Design the front end of a 200 W servo motor. It bolts the motor to the machine and carries the front bearing. Heights run from the mounting face, positive toward the motor.

- Machine: 70 mm H7 recess with 3 mm of depth to use; four M5 screws on a 90 mm circle at 45°, heads on the motor side; 80 mm square, corners inside a 110 mm circle.
- Motor frame: seats at 10, bore 65 H7. Outside it is 75 round, with four finned or flat sides, 47 wide and 80 across; the M5 heads go in the corners between them. Four M3 tie screws arrive from behind at radius 40, at 27.5° and every 90°.
- Bearing: 35 outside, from 3.5 to 14.5. A spring washer of 28 × 34.5 lies before it, from 1 to 3.5, and pushes with 150 N.
- Shaft seal: 21 outside, from −3 to 0. The shaft there is 15.
- Windings begin at 14.9, outside radius 21.

The bearing brings 332 N radially. Expect oil mist and splashes. We build 6000 motors a year.

Four round seats must share one axis, while the rest is a light plate with many pockets. At 6000 a year that suits a die casting in A380, turned on both sides.

The pilot is 70 h7. A spigot, 3 high, enters the frame's bore. The bearing seat runs from 1 to 14.5, so its hub covers the full width of the bearing and ends clear of the windings. The washer's 150 N lands outside the seal's bore, on 4 mm of metal, so the 1 mm wall between seal and washer carries none of it.

Eight pockets from the front leave a 3 mm web and ribs of 2.5 at their open ends, which keeps thick metal out of the casting. The corners are 7 thick and open behind, for the M5 heads; their holes are 6. Reliefs 4 deep in the mounting face still leave 6 mm of thread for each M3 tie screw. The corners are trimmed to a 105 circle.

The model, in build123d:

```python
"""Front flange."""

import math
from functools import cache
from build123d import *

STOCK, SIDE_STOCK = 0.6, 0.5  # on the machined faces and diameters of castings
DRAFT, CORE_DRAFT, CAST_R = 1.5, 3, 1
LEAD = 0.5  # lead-in chamfers
SLIP = 0.03
M3 = 3
FLANGE_W, FLANGE_CORNER_D, FLANGE_T, FLANGE_EDGE_R = 80, 105, 7, 1.5
PILOT_D, PILOT_H = 70, 3
BOLT_CIRCLE, BOLT_HOLE = 90, 6
SPIGOT_H, SPIGOT_WALL = 3, 2.5
FLANGE_HUB_D, FLANGE_HUB_Z, FLANGE_WEB_Z, WEB_T = 41, 14.5, 7, 3
POCKET_D, POCKETS, RIB_T, POCKET_R = 65, 8, 2.5, 2.5
BOLT_CORE_D, BOLT_LAND, SIDE_LAND, FACE_RIM, RELIEF_DEPTH = 5, 11, 20, 2, 4
SEAL_D, SEAL_W, SEAL_WALL, SHAFT_HOLE = 21, 3, 1, 16.5  # lip seal 15 x 21 x 3, pressed in from the front with its lip outward
FRONT_BEARING = (15, 35, 11)  # 6202
SEAL_Z = SEAL_W - PILOT_H
WAVE_Z = SEAL_Z + SEAL_WALL
FRAME_Z = 10
FRAME_D = 75
FINS = 7
FIN_PITCH = 7.5
FIN_T = 2
SIDE_W = (FINS - 1) * FIN_PITCH + FIN_T
TIE_R = 40
TIE_ANGLE = 27.5
FRONT_BORE = 65


def polar(r, angle):
    return r * math.cos(math.radians(angle)), r * math.sin(math.radians(angle))


def lean(height, angle):
    return height * math.tan(math.radians(angle))


def half_section(corners):
    """Half a section through the axis, from corners (r, z) or (r, z, blend radius)."""
    with BuildSketch(Plane.XZ) as section:
        Polygon(*[c[:2] for c in corners], align=None)
        for r, z, radius in (c for c in corners if len(c) == 3):
            fillet(section.vertices().sort_by_distance((r, z, 0))[0], radius)
    return section.sketch


def annulus(outside, bore):
    with BuildSketch() as ring:
        Circle(outside / 2)
        Circle(bore / 2, mode=Mode.SUBTRACT)
    return ring.sketch


def drafted(outline, height, angle):
    """The outline drawn up from z = 0, leaning in by the angle."""
    with BuildPart() as prism:
        extrude(outline, amount=height)
        draft([f for f in prism.faces() if abs(f.normal_at().Z) < 0.5], Plane.XY, angle)
    return prism.part


def pocket_core(outline, depth=RELIEF_DEPTH + STOCK, radius=STOCK):
    """The die's steel for a pocket in a casting, drafted and rounded at its floor."""
    with BuildPart() as core:
        add(drafted(outline, depth, CORE_DRAFT))
        fillet(core.edges().group_by(Axis.Z)[-1], radius)
    return core.part


UP = (Align.CENTER, Align.CENTER, Align.MIN)


@cache
def flange_casting():
    front, back, hub = -PILOT_H - STOCK, FRAME_Z + STOCK, FLANGE_HUB_Z + STOCK
    spigot_top, web_top = back + SPIGOT_H, FLANGE_WEB_Z + WEB_T
    spigot, groove = FRONT_BORE / 2 + SIDE_STOCK, FRONT_BORE / 2 - SPIGOT_WALL
    bore, seal, hole = (d / 2 - SIDE_STOCK for d in (FRONT_BEARING[1], SEAL_D, SHAFT_HOLE))
    with BuildSketch() as bay:
        with Locations((SIDE_W / 2, SIDE_W / 2)):
            Rectangle(FLANGE_W / 3, FLANGE_W / 3, align=Align.MIN)
        Circle(FRAME_D / 2, mode=Mode.SUBTRACT)
        fillet(bay.vertices(), CAST_R)
    with BuildSketch() as pocket:
        Polygon((0, 0), polar(POCKET_D, -180 / POCKETS), polar(POCKET_D, 180 / POCKETS), align=None)
        offset(amount=-RIB_T / 2, kind=Kind.INTERSECTION)
        add(annulus(POCKET_D, FLANGE_HUB_D), mode=Mode.INTERSECT)
        fillet(pocket.vertices(), POCKET_R)
    with BuildSketch() as reliefs:
        Rectangle(FLANGE_W - 2 * FACE_RIM, FLANGE_W - 2 * FACE_RIM)
        Circle(PILOT_D / 2 + FACE_RIM, mode=Mode.SUBTRACT)
        with PolarLocations(0, 2, 0, 180):
            Rectangle(2 * FLANGE_W, SIDE_LAND, mode=Mode.SUBTRACT)
            Rectangle(2 * FLANGE_W, BOLT_LAND, rotation=45, mode=Mode.SUBTRACT)
        fillet(reliefs.vertices(), CAST_R)
    with BuildPart() as casting:
        with BuildSketch(Plane.XY.offset(-STOCK)) as plate:
            Rectangle(FLANGE_W, FLANGE_W)
            Circle(FLANGE_CORNER_D / 2, mode=Mode.INTERSECT)
            fillet(plate.vertices(), FLANGE_EDGE_R)
        extrude(amount=back + STOCK, taper=DRAFT)
        with PolarLocations(0, 4), Locations(Location((0, 0, back), (180, 0, 0))):
            add(pocket_core(bay.face(), back - FLANGE_T), mode=Mode.SUBTRACT)
        Cylinder(groove + 1, 4 * back, mode=Mode.SUBTRACT)
        revolve(half_section([
            (seal, front), (PILOT_D / 2 + SIDE_STOCK, front),
            (PILOT_D / 2 + SIDE_STOCK + lean(PILOT_H, CORE_DRAFT), -STOCK, STOCK), (PILOT_D / 2 + FACE_RIM - 0.2, -STOCK),
            (PILOT_D / 2 + FACE_RIM - 0.2, back), (spigot + lean(SPIGOT_H, CORE_DRAFT), back, STOCK),
            (spigot, spigot_top), (groove, spigot_top), (groove - lean(spigot_top - web_top, CORE_DRAFT), web_top, CAST_R),
            (FLANGE_HUB_D / 2 + lean(hub - web_top, CORE_DRAFT), web_top, CAST_R), (FLANGE_HUB_D / 2, hub), (bore, hub),
            (bore - lean(hub - WAVE_Z, CORE_DRAFT), WAVE_Z + STOCK, CAST_R), (hole, WAVE_Z + STOCK),
            (hole - lean(SEAL_WALL + 2 * STOCK, CORE_DRAFT), SEAL_Z - STOCK), (seal - lean(SEAL_W, CORE_DRAFT), SEAL_Z - STOCK, STOCK),
        ]), axis=Axis.Z)
        with PolarLocations(0, POCKETS), Locations((0, 0, front)):
            add(pocket_core(pocket.face(), FLANGE_WEB_Z - front, CAST_R), mode=Mode.SUBTRACT)
        with Locations((0, 0, -STOCK)):
            add([pocket_core(face) for face in reliefs.faces()], mode=Mode.SUBTRACT)
        with Locations((0, 0, -STOCK)), PolarLocations(BOLT_CIRCLE / 2, 4, 45):
            Cone(BOLT_CORE_D / 2 - lean(FLANGE_T + STOCK, CORE_DRAFT), BOLT_CORE_D / 2, FLANGE_T + STOCK, align=UP, mode=Mode.SUBTRACT)
    return casting.part


FLANGE_FRONT = [(PILOT_D / 2 - LEAD, -PILOT_H), (PILOT_D / 2, -PILOT_H + LEAD), (PILOT_D / 2, 0)]
FLANGE_BACK = [((FRONT_BORE - SLIP) / 2 - LEAD, FRAME_Z + SPIGOT_H), ((FRONT_BORE - SLIP) / 2, FRAME_Z + SPIGOT_H - LEAD), ((FRONT_BORE - SLIP) / 2, FRAME_Z)]
FLANGE_BORE = [(FRONT_BEARING[1] / 2 + LEAD, FLANGE_HUB_Z), (FRONT_BEARING[1] / 2, FLANGE_HUB_Z - LEAD), (FRONT_BEARING[1] / 2, WAVE_Z), (SHAFT_HOLE / 2, WAVE_Z)]
FLANGE_SEAL = [(SEAL_D / 2 + LEAD, -PILOT_H), (SEAL_D / 2, -PILOT_H + LEAD), (SEAL_D / 2, SEAL_Z), (SHAFT_HOLE / 2, SEAL_Z)]

between = FLANGE_HUB_D / 2 + 3
with BuildPart() as flange:
    add(flange_casting())
    revolve(half_section([*FLANGE_FRONT, (FLANGE_CORNER_D, 0), (FLANGE_CORNER_D, FRAME_Z), *FLANGE_BACK[::-1],
                          (between, FRAME_Z + SPIGOT_H), (between, FLANGE_HUB_Z), *FLANGE_BORE, *FLANGE_SEAL[::-1]]), axis=Axis.Z, mode=Mode.INTERSECT)
    with PolarLocations(BOLT_CIRCLE / 2, 4, 45):
        Hole(BOLT_HOLE / 2)
    with PolarLocations(TIE_R, 4, TIE_ANGLE):
        Hole(M3 / 2)

result = flange.part
```
